- Keeps grease in, and dust out of, a spur gear case in a robot's wrist. It lies between the case's rim and a flat lid of 6.35 mm aluminium.
- Datum: the first gear's axis; the second gear's axis is 135 mm along x.
- Rim and lid share an outline: arcs of 120 mm radius about the first axis and 94 about the second, joined by tangents.
- The case is open inside arcs of 100 and 75 mm about the same axes.
- Eight M6 screws pull the lid down, at (0, ±110), (−95, ±55), (152, ±82) and (210, ±37) mm.
- The rim is milled. Grease is pumped in through the lid.
- The wrist turns to any attitude. 400 a year.

The rim fixes the outline, so what is left to choose is the material and the thickness. NBR stands mineral grease and the oil mist outside.

Sheet of 1 mm is enough between two flat faces. The screws squeeze it to 0.8 mm, which is 20%: enough to follow the lid where it bows a little between screws. Rubber keeps its volume, so it spreads as it thins: 20 mm of width becomes 25, up to 2.5 mm out at each edge. The opening's smaller arc of 75 mm then shrinks to 72.5 at the least, and the gears' tips run at 70.

The ring covers the whole rim, 20 mm wide at the large end and 19 at the small, so no edge hangs into the gears. The screw holes are 6.6 mm, like the lid's, and leave at least 5.7 mm of rubber on the grease side. It is cut flat in one piece, with no joint to leak.

The part in OpenSCAD (millimetres):

```openscad
// Head gasket.

$fn = 360;

CLEAR = 6.6;  // M6
SIDES = [-1, 1];

function polar(radius, angle, at = [0, 0]) = at + radius * [cos(angle), sin(angle)];

// The points and their mirror images in the second coordinate.
function both(points) = [for (side = SIDES, p = points) [p.x, side * p.y]];

// Two circles on the x axis and their tangents.
module egg(r0, r1, apart) {
    hull() {
        circle(r0);
        translate([apart, 0]) circle(r1);
    }
}

CROSS_MODULE = 2.5;  // the spur pair in the head
CROSS_TEETH = 54;
QUILL_X = CROSS_MODULE * CROSS_TEETH;
QUILLS = [[0, 0], [QUILL_X, 0]];
HEAD_RADII = [120, 94];
HEAD_COVER_BOLTS = both([
    polar(HEAD_RADII[0] - 10, 90),
    polar(HEAD_RADII[0] - 10, 150),
    polar(HEAD_RADII[1] - 10, 78, QUILLS[1]),
    polar(HEAD_RADII[1] - 10, 26, QUILLS[1])
]);

GASKET = 1;

module head_gasket() {
    linear_extrude(GASKET)
        difference() {
            egg(HEAD_RADII[0], HEAD_RADII[1], QUILL_X);
            egg(HEAD_RADII[0] - 20, HEAD_RADII[1] - 19, QUILL_X);
            for (p = HEAD_COVER_BOLTS)
                translate(p) circle(d = CLEAR);
        }
}

head_gasket();
```
